- Purpose: sets the backlash between a 13-tooth pinion and an 86-tooth wheel, module 3, 20° pressure angle, in a robot's arm drive. The teeth aren't ground, so each pair needs its own setting.
- One piece sits at each end of the pinion shaft, and both ends must shift alike.
- The same shaft carries a 96-tooth wheel, module 1.25, driven by the motor's pinion. The line to that pinion lies 83° from the line to the 86-tooth wheel.
- Outside: 56 H7 bores, 13.5 mm deep in the ductile iron housing and 15 mm in the aluminium cover, where a 1 mm shim lies at the bottom.
- Inside: the cup of a taper roller bearing, 47 mm across and about 12 mm wide.
- Centre distance to be shifted by at least 0.15 mm each way.
- Radial load up to 11.5 kN at peak torque, in both directions. No movement once set. Oil bath.
- 800 a year.

An off-centre ring places the shaft by the angle at which it is pressed in, without any slide or screw to work loose. The bore is 0.2 mm off the outside. Starting with that offset square to the line between the gears, on the side toward the motor's pinion, a turn either way shifts the centres by up to 0.2 mm. That changes the backlash by 2 × 0.2 × tan 20° = 0.15 mm. The same turn draws the shaft away from the motor's pinion. For a shift of 0.15 mm that is up to 0.086 mm, or 2 × 0.086 × tan 20° = 0.06 mm more play in that mesh. By the pitch radii of the shaft's two gears, it counts as 0.06 × 19.5 / 60 = 0.02 mm at the 86-tooth wheel.

I turn the ring from C45 and grind the outside to 56.06 mm, a press fit of 0.03 to 0.06 mm, so it stays where it is set in the iron housing. In the aluminium cover that size might not hold: 50 °C warmer, that bore outgrows the ring by 56 × 50 × 0.00001 = 0.028 mm, which could leave only 0.002 mm. So the cover's ring, which the program draws, is ground to 56.09 mm and keeps at least 0.06 - 0.028 = 0.032 mm. The housing's ring is the same but for its 56.06 mm. No eye can tell the two apart, so each is measured before it is pressed in. The inside is then ground in an offset chuck to 46.98 mm, which grips the bearing cup. Pressing the ring into its bore closes the inside by up to 0.05 mm more, so the cup goes in tighter than these sizes show. The shim lies behind the cover's cup, so it must be picked before that cup is pressed in, from the depth of the cover's bore and the height at which the loose cup sits on its rollers above the joint. The raceway slopes at 13°, so for each 0.01 mm that pressing then takes off its diameter, the shim must be 0.005 / tan 13° = 0.02 mm thinner.

The wall of the cover's ring is 4.4 to 4.8 mm, too small a difference to see. A drilled dot, 1.5 mm wide, marks the thick side so that both rings can go in at one angle.

A length of 13.5 mm fills the housing bore and backs the whole cup. The pressure under the cup is 11,500 / (47 × 12) = 20 MPa.

The part in FreeCAD (millimetres):

```python
"""Eccentric bush, as ground for the aluminium cover."""

import math
import FreeCAD as App
import Part
from FreeCAD import Vector

LEAD_IN = 0.8
DRILL_POINT = 118


def tight(d):
    """A ground shaft for a press fit in an H7 bore: larger by twice that bore's tolerance."""
    return d + (0.04 if d <= 30 else 0.05 if d <= 50 else 0.06 if d <= 80 else 0.07)


def tip(d):
    return d / 2 / math.tan(math.radians(DRILL_POINT / 2))


def drilled(place, d, depth):
    """A drill's tool, down from a place on a face that looks toward +z."""
    shank = Part.makeCylinder(d / 2, depth + 1, place - Vector(0, 0, depth))
    point = Part.makeCone(0, d / 2, tip(d), place - Vector(0, 0, depth + tip(d)))
    return shank.fuse(point)


SHAFT_BEARING_D = 47  # taper roller bearing 30204
SHAFT_BEARING_SEAT = SHAFT_BEARING_D - 0.02  # N7
ECCENTRIC_D = 56
ECCENTRIC_LENGTH = 13.5
THROW = 0.2
COVER_GRIP = 0.03  # more outside for the cover, whose aluminium outgrows the ring when warm; 0 for the iron housing's ring

# The turned blank, with a lead-in at every edge
outside = Part.makeCylinder((tight(ECCENTRIC_D) + COVER_GRIP) / 2, ECCENTRIC_LENGTH)
inside = Part.makeCylinder((SHAFT_BEARING_SEAT - 2 * THROW - 0.1) / 2, ECCENTRIC_LENGTH)
blank = outside.cut(inside).Solids[0]
blank = blank.makeChamfer(LEAD_IN, [e for e in blank.Edges if isinstance(e.Curve, Part.Circle)])

seat = Part.makeCylinder(SHAFT_BEARING_SEAT / 2, ECCENTRIC_LENGTH, Vector(THROW, 0, 0))
mark = drilled(Vector(2.3 - ECCENTRIC_D / 2, 0, ECCENTRIC_LENGTH), 1.5, 1)
bush = blank.cut(seat).cut(mark)

result = bush
Part.show(result)
```
